- Four of these per mower, 1,200 a year: each is the pivot bearing seat of a lift arm that swings through 21°.
- Datum: inboard face of the arm, an 8 mm steel plate with a 28.3 mm hole. The part stands in that hole and reaches outboard.
- The chassis side plate is 30 mm outboard of the datum. A fixed 16 mm pin comes from it and ends 1 mm outboard of the datum.
- A plastic bush runs on the pin: 18 mm outside, 27 mm long, with a flange 24 mm across and 1 mm thick facing the side plate.
- Leave about 1 mm of side play for the scatter of welded frames.
- Worst load: 3.4 kN across the pin, at the arm nearest the actuator.
- Mud and water reach it.

The length comes from the gap: 30 mm, less 1 mm for the bush flange and 1 mm of play, leaves 28 mm. That holds the whole bush, whose pressure at the worst arm is 3,400 / (16 × 27) = 7.9 MPa.

The outside is 28 mm, which drops into the arm's hole with 0.3 mm to spare and leaves a 5 mm wall round the 18 mm bore. It is turned from S235 bar, because it has to weld readily to the arm.

Welding on one side pulls a thin ring out of round, so the bore is reamed afterwards, and only then is the bush pressed in. Half-millimetre chamfers at both ends guide it into the arm. The weldment is powder coated with the bore masked.

CAD program (build123d, mm):

```python
"""Crank hub."""

from build123d import *

LEAD_IN = 0.5
TRACK_Y = 397
AXLE_L = 120
PLATE_T, PLATE_Y = 5, TRACK_Y - AXLE_L / 2  # outer face of a side plate
INNER_Y = PLATE_Y - PLATE_T
LINK_GAP = 1.5
CRANK_Y = 302
ARM_HUB_D = 28
ARM_BUSH = (16, 18, 24, 28)
ARM_FLOAT = 0.5
ARM_HUB_L = INNER_Y - LINK_GAP - ARM_FLOAT - CRANK_Y


def round_step(d, z0, z1, mode=Mode.ADD, plane=Plane.XY):
    """A round step or bore between two heights of a plane."""
    add(Solid.make_cylinder(d / 2, z1 - z0, plane.offset(z0)), mode=mode)


def rims(part, *circles):
    """The round edges about the z axis with these (diameter, height)."""
    return [e for e in part.edges().filter_by(GeomType.CIRCLE) if any(abs(2 * e.radius - d) < 0.003 and (e.arc_center - Vector(0, 0, z)).length < 0.003 for d, z in circles)]


with BuildPart() as hub:
    round_step(ARM_HUB_D, 0, ARM_HUB_L)
    round_step(ARM_BUSH[1], 0, ARM_HUB_L, Mode.SUBTRACT)  # reamed after welding
    chamfer(rims(hub, (ARM_HUB_D, 0), (ARM_HUB_D, ARM_HUB_L)), LEAD_IN)

result = hub.part
```
